A servo's output arm turns the shaft's rotation into the pull of a pushrod, and the user must be able to choose the pushrod's direction and take the arm off. The shaft has a standard 25-tooth spline, 5.9 mm over the tips and 5.3 mm at the roots, that runs clear for 4.2 mm down from its end with a 0.4 mm chamfer. An M2.5 x 8 screw with a head 5 mm across goes into the shaft's end, where the thread is 7 mm deep. The servo's top lies 5.6 mm below the shaft's end. Stall torque is 1.96 N m, over 180 deg of travel. The longest pushrod radius must be 11 mm or more. It is used outdoors, with engine vibration, and 10,000 are made a year.

A full disc lets the user pick any direction, so I make it 30 mm across and 2 mm thick, with two staggered rings of eight 1.3 mm holes at radii of 12.5 and 10.5 mm. PA6 is tough and moulds the spline at no extra cost.

The socket is 4 mm deep and 0.03 mm tight on the spline, with a cone at its mouth to find the teeth. Stall puts 1.96 / 0.0028 = 700 N on 25 teeth; over 0.3 x 3.0 mm of flank each, that is 31 MPa. A hub 9.4 mm across surrounds the socket and flares into the disc. It ends 1.6 mm above the servo's top.

The screw clamps a 2.1 mm web against the shaft's end, which leaves 5.9 mm in the thread. Its head sits in a recess in a low boss. The weak point is a pushrod hole in the inner ring at stall: 1.96 / 0.0105 = 187 N on 1.3 x 2.0 mm is 72 MPa, against 60 MPa in the outer ring, so it needs testing. The mould parts at the disc's underside and is gated on the rim.

CAD program (FreeCAD, mm):

```python
"""Horn."""

import math
import FreeCAD as App
import Part
from FreeCAD import Vector

spline_count, spline_d, spline_root_d = 25, 5.9, 5.3  # the standard 25T servo spline
output_z = 25.2
spline_to = 20.1
horn_thread = 2.5
horn_d, horn_t, horn_top = 30.0, 2.0, 47.5
horn_boss_d, horn_boss_h, horn_recess_d, horn_recess_depth = 10.0, 0.8, 6.2, 0.9
horn_hole_d, horn_hole_radii, horn_hole_count = 1.3, (12.5, 10.5), 8
horn_blends = (0.8, 0.6)  # at the foot and the top of the boss
horn_hub_d, horn_socket, horn_grip = 9.4, 4.0, 0.03
horn_seat_z = output_z + spline_to
horn_screw_z = horn_top + horn_boss_h - horn_recess_depth


def half_section(points):
    """A section to revolve about z, from (diameter, z) pairs."""
    corners = [Vector(d / 2, 0, z) for d, z in points]
    return Part.Face(Part.makePolygon(corners + corners[:1]))


def circles_at(shape, d, z):
    """The circular edges about z with this diameter and height."""
    return [
        e for e in shape.Edges
        if isinstance(e.Curve, Part.Circle)
        and abs(e.Curve.Radius - d / 2) < 1e-4
        and abs(e.Curve.Center.z - z) < 1e-4
    ]


def polar(d, angle, z=0.0):
    return Vector(d / 2 * math.cos(math.radians(angle)), d / 2 * math.sin(math.radians(angle)), z)


def spline_corners(z, play=0.0):
    """The serration of the standard 25T servo spline, with a tooth on +x."""
    pitch = 360 / spline_count
    tooth = [(spline_root_d, -0.4), (spline_d, -0.1), (spline_d, 0.1), (spline_root_d, 0.4)]
    return [polar(d + play, (k + part) * pitch, z) for k in range(spline_count) for d, part in tooth]


def serrated(z, play=0.0):
    corners = spline_corners(z, play)
    return Part.Face(Part.makePolygon(corners + corners[:1]))


def make_horn():
    """Its origin is where the end of the spline bears."""
    top = horn_top - horn_seat_z
    under, seat, boss_top = top - horn_t, horn_screw_z - horn_seat_z, top + horn_boss_h
    hub = [(0, -horn_socket), (horn_hub_d - 0.2, -horn_socket), (horn_hub_d, under - 0.6), (horn_hub_d + 1.2, under)]
    disc = [(horn_d, under), (horn_d - 0.1, top)]
    boss = [(horn_boss_d + 0.4, top), (horn_boss_d - 0.4, boss_top), (horn_recess_d + 0.1, boss_top), (horn_recess_d, seat), (0, seat)]
    horn = half_section(hub + disc + boss).revolve(Vector(0, 0, 0), Vector(0, 0, 1), 360)
    horn = horn.makeFillet(0.4, circles_at(horn, horn_d - 0.1, top))
    for (d, z), blend in zip(boss, horn_blends):
        horn = horn.makeFillet(blend, circles_at(horn, d, z))

    # Socket that pushes snugly onto the 25T servo spline
    horn = horn.cut(serrated(0, play=-horn_grip).extrude(Vector(0, 0, -horn_socket)))
    horn = horn.cut(Part.makeCone(spline_d / 2 + 0.2, spline_root_d / 2 - 0.1, 0.6, Vector(0, 0, -horn_socket)))
    horn = horn.cut(Part.makeCylinder(horn_thread / 2 + 0.1, seat))

    # Two staggered rings of pushrod holes
    holes = []
    for k, radius in enumerate(horn_hole_radii):
        for i in range(horn_hole_count):
            angle = (k * 180 + i * 360) / horn_hole_count
            holes.append(Part.makeCylinder(horn_hole_d / 2, horn_t, polar(2 * radius, angle, under)))
    return horn.cut(holes)


result = make_horn()
Part.show(result)
```
